Along each side of a pallet conveyor a plastic bar guides the load. This part backs the bar and shelters the sensors that sit on top of it.

Datum: mid-length of the deck, the part's outer face, and the deck's top, in mm.
- The bar is 40 x 40, 4 above the deck; its guiding face is 45 from the outer face. Towards the ends that face slopes back, from x = ±617, at 60° to a line square across the deck.
- M6 bolts rise through the deck at x = ±170 and ±490, 21 from the outer face, and go on through the bar.
- Sensors on the bar need 30 of height and an open inner side. Their 4 mm leads come up at x = 570 and -470, 13 from the outer face.
- Three M6 posts on the bar, at x = 0 and ±590 and 25 from the outer face, prop the part's top.
- A steel cap, 72 x 14 x 4, is welded into each end, flush with it; it reaches from the back to 18 from the outer face.
- At the mouth a pallet's side may come within 37 of the outer face.
- Push on the bar: 2 kN outward.
- Deck length 1,418; height limit 90.
- 300 a year.

A steel channel, 80 x 35 x 4 mm, already has the needed shape: a back for the bar to lean on, a lower flange for the bolts and an upper one over the sensors. Inside it is 72 mm high, so the 40 mm bar leaves 32 for the sensors. The bar stands 1 mm off the back and rests on it when pushed. But a rolled channel has a radius of some 4 to 6 mm inside its corners, drawn here at 6: a square lower edge on the bar would ride up on it by 1.4 to 2.7 mm. So the designers of the bar and the end caps are asked for a 6 mm chamfer on the bar's lower outer edge and on each cap's two corners at the back. It ends where the largest radius does, so the bar lies flat on the lower flange even when it is pushed against the back.

The flanges end 35 mm from the outer face, 2 mm short of where an off-centre pallet may pass. At the ends their corners are ground off at the bar's own 60°, starting 18 mm from the back, so a pallet that strays up to 19 mm further meets a slope and not an edge. That slope is the flanges' steel, which stands 17 mm proud of the bar's; still nearer the back, the pallet meets the square end.

The channel is sawn square to 1,388 mm. The back's end edges get a 2 mm chamfer. Holes are 6.6 mm for the M6 bolts and posts, and 9 mm for leads with grommets.

CAD program (FreeCAD, mm):

```python
"""Guide rail. Its origin is the middle of its back's outer face, 40 above the deck's top; y runs up and z inward.
The holes' places across the deck are counted from the deck's middle line, 657 from that face."""

import math
import FreeCAD as App
import Part
from FreeCAD import Vector

CLEAR = {3: 3.4, 4: 4.5, 5: 5.5, 6: 6.6, 8: 9, 10: 11, 12: 13.5}  # clearance holes, ISO 273 medium
LEAD_HOLE = 9
GUIDE_X = 694
GUIDE_Y = 657
GUIDE = (80, 35)
GUIDE_WALL = 4
GUIDE_ROOT = 6  # the largest radius inside a rolled channel's corners; the guide bar and the end caps need a chamfer to clear it
GUIDE_LAND, GUIDE_CHAMFER, RAIL_SCREWS = 18, 2, [(x, 632) for x in (-590, 0, 590)]
GUIDE_BOLTS, GUIDE_BOLT_Y = (-490, -170, 170, 490), 636
PHOTOCELL_X = (615, -425)
PHOTOCELL_LEAD = (-45, 644)


def mirrored(half):
    """An outline from its right half."""
    return [*half, *((-x, z) for x, z in half[::-1])]


def drill(y, d, depth, points):
    """Holes from the plane at height y, downwards."""
    return [Part.makeCylinder(d / 2, depth, Vector(px, y, GUIDE_Y - py), Vector(0, -1, 0)) for px, py in points]


GUIDE_HOLES = [(x, GUIDE_BOLT_Y) for x in GUIDE_BOLTS]
LEAD_HOLES = [(x + PHOTOCELL_LEAD[0], PHOTOCELL_LEAD[1]) for x in PHOTOCELL_X]
GUIDE_MITRE = 60

# square ends; the back's edges are chamfered, and the flanges' corners are cut back parallel to the guide bar's lead-in
outline = mirrored([(GUIDE_X - GUIDE_CHAMFER, 0), (GUIDE_X, GUIDE_CHAMFER), (GUIDE_X, GUIDE_LAND),
                    (GUIDE_X - (GUIDE[1] - GUIDE_LAND) * math.tan(math.radians(GUIDE_MITRE)), GUIDE[1])])
corners = [Vector(x, -GUIDE[0] / 2, z) for x, z in outline]
rail = Part.Face(Part.makePolygon(corners + corners[:1])).extrude(Vector(0, GUIDE[0], 0))

# the channel's inside, longer and higher than the rail
inside = Part.makeBox(2 * GUIDE_X + 20, GUIDE[0] - 2 * GUIDE_WALL, GUIDE[1],
                      Vector(-GUIDE_X - 10, GUIDE_WALL - GUIDE[0] / 2, GUIDE_WALL))
roots = [e for e in inside.Edges
         if e.BoundBox.XLength > GUIDE_X and abs(e.CenterOfMass.z - GUIDE_WALL) < 0.01]
rail = rail.cut(inside.makeFillet(GUIDE_ROOT, roots))

flange = GUIDE_WALL - GUIDE[0] / 2
holes = drill(flange, CLEAR[6], GUIDE_WALL, GUIDE_HOLES)
holes += drill(flange + GUIDE_ROOT, LEAD_HOLE, GUIDE_ROOT + GUIDE_WALL, LEAD_HOLES)  # their edges reach into the corner's radius
holes += drill(flange + GUIDE[0] - GUIDE_WALL, CLEAR[6], GUIDE_WALL, RAIL_SCREWS)

result = rail.cut(holes).removeSplitter()
Part.show(result)
```
